In a drone's spray pump the motor drives the impeller by magnets, through a closed plastic cup. We need the part that joins the motor's shaft to the outer magnet ring: two per drone, 40,000 a year.

Datum: the end face of the motor's bell, z toward the pump. The shaft is 5 mm across and 11 long, with a flat 2 mm from its axis. The magnets come bonded inside a steel ring, 40 mm outside and 35 inside, that must sit from z = 22 to 40. Ring and magnets weigh about 68 g.

The cup reaches into the ring. Its nose, 9 mm across, ends at z = 12, and from z = 18 on it is 27.5 mm across. The housing around it all is at least 48 mm in bore.

It runs at 7,000 rpm with 0.15 N m, and the magnets slip at 0.5 N m. It is dry in there, but warm from the motor.

The carrier is a bell that reaches round the cup's end. I mould it in PA6-GF30, because hub, floor and skirt then share one tool and stay concentric, which matters with 68 g at 7,000 rpm.

The hub fills z = 0 to 10 on the shaft. Its bore is 4.92 mm, a press fit, and a flat in it takes the torque. Like the bore, the flat runs parallel to the shaft, 1.97 mm from the axis all the way. With a draft of only 0.55° it would lean out to 2.07 mm at z = 0 and meet the shaft's flat along only 3 mm, and the 0.5 N m where the magnets slip would put over 200 MPa on its edge. Parallel, even at 0.5 N m, half of the flat's width bears about 500 N on 15 mm², or 33 MPa on average and 67 MPa at the edge, less what the press fit's grip takes.

The floor ends at z = 10, which leaves 2 mm to the cup's nose. The skirt steps out at z = 22. That shoulder sets the steel ring's depth, and the bore beyond it opens from 40.1 to 40.4 mm, to centre the ring and hold adhesive.

The skirt is about 2.3 mm thick round the ring, and 3 to 3.75 mm between the floor and the shoulder. It stops at z = 38, 2 mm short of the ring's end. At 45.2 mm outside it clears the housing by at least 1.4 mm a side. Its inside widens toward the open end, so the core pulls straight out.

CAD program (build123d, mm):

```python
"""Magnet carrier. Here z runs from the pump toward the motor, and the bell's end face lies at z = 64: the brief's z is 64 less this one."""

import math
from build123d import *

DRAFT = 1
CUT = Mode.SUBTRACT
MAGNET_Z = (26, 40)
DRIVE_YOKE, DRIVE_YOKE_Z = (40, 2.5), (MAGNET_Z[0] - 2, MAGNET_Z[1] + 2)  # diameter and wall
HOUSING_END = 93
PUMP_MOTOR = dict(d=37, h=26, shaft=11, pitch=19)


def tan(a):
    return math.tan(math.radians(a))


def rect(x0, x1, y0, y1):
    return [(x0, y0), (x1, y0), (x1, y1), (x0, y1)]


def outline(points, r=0, inset=0, z=0, plane=Plane.XY):
    """A sketch through points (x, y) or (x, y, radius), with rounded corners, drawn in by inset."""
    if sum(a[0] * b[1] - a[1] * b[0] for a, b in zip(points, points[1:] + points[:1])) < 0:
        points = points[::-1]
    spots, corners, edges = [Vector(p[0], p[1], z) for p in points], [], []
    for k, b in enumerate(spots):
        u, v = (b - spots[k - 1]).normalized(), (spots[(k + 1) % len(spots)] - b).normalized()
        turn, radius = math.atan2(u.cross(v).Z, u.dot(v)), points[k][2] if len(points[k]) > 2 else r
        b += Vector(-u.Y - v.Y, u.X + v.X) * (inset / (1 + u.dot(v)))
        radius = radius and max(radius - inset * math.copysign(1, turn), 0.2)
        reach = radius * math.tan(abs(turn) / 2)
        corners.append((b - u * reach, b + (v - u).normalized() * radius * (1 / math.cos(turn / 2) - 1), b + v * reach))
    for (a, mid, b), following in zip(corners, corners[1:] + corners[:1]):
        if (b - a).length > 1e-6:
            edges.append(Edge.make_three_point_arc(a, mid, b))
        if (following[0] - b).length > 1e-6:
            edges.append(Edge.make_line(b, following[0]))
    return plane * Face(Wire(edges))


def levels(z0, z1):
    return sorted((z0, *z1)) if isinstance(z1, tuple) else sorted((z0, z1))


def drafted(points, z0, z1, r=0, draft=DRAFT, plane=Plane.XY):
    """An outline that is full size at z0 and draws in toward z1; a pair for z1 goes both ways."""
    return Solid.make_loft([outline(points, r, abs(z - z0) * tan(draft), z, plane).outer_wire() for z in levels(z0, z1)], ruled=True)


def revolved(points, r=0, plane=Plane.XY):
    """A profile of (radius, z) about the plane's axis."""
    return Solid.revolve(outline(points, r, plane=Plane.XZ), 360, Axis.Z).moved(plane.location)


def cones(d, spots, z0, z1, draft=DRAFT, plane=Plane.XY):
    """Drafted rounds, d across at z0."""
    heights = levels(z0, z1)
    shape = revolved([(0, heights[0]), *((d / 2 - abs(z - z0) * tan(draft), z) for z in heights), (0, heights[-1])])
    return [shape.moved(plane.location * Pos(x, y)) for x, y in spots]


def pad(points, z0, z1, r=0, draft=DRAFT, plane=Plane.XY, mode=Mode.ADD):
    add(drafted(points, z0, z1, r, draft, plane), mode=mode)


def boss(d, spots, z0, z1, draft=DRAFT, plane=Plane.XY, mode=Mode.ADD):
    """Round bosses or cored holes."""
    add(cones(d, spots, z0, z1, draft, plane), mode=mode)


def turned(points, r=0, plane=Plane.XY, mode=Mode.ADD):
    add(revolved(points, r, plane), mode=mode)


AXIS = [(0, 0)]
CARRIER_Z = (54, HOUSING_END - 3 - PUMP_MOTOR["h"])

(floor, top), seat, r = CARRIER_Z, DRIVE_YOKE_Z[1], DRIVE_YOKE[0] / 2
with BuildPart() as carrier:
    turned([(r + 0.22, MAGNET_Z[0]), (r + 2.6, MAGNET_Z[0]), (r + 2.3, seat + 2), (21, floor + 2.5), (5.2, floor + 2.5), (5, top), (0, top), (0, floor), (18.3, floor), (18.6, seat), (r + 0.04, seat)])
    boss(4.92, AXIS, floor, top + 1, 0, mode=CUT)
    pad(rect(1.97, 3.2, -2.2, 2.2), floor, top, 0, 0)  # the shaft's flat, without draft so that it bears along the whole hub

result = carrier.part
```
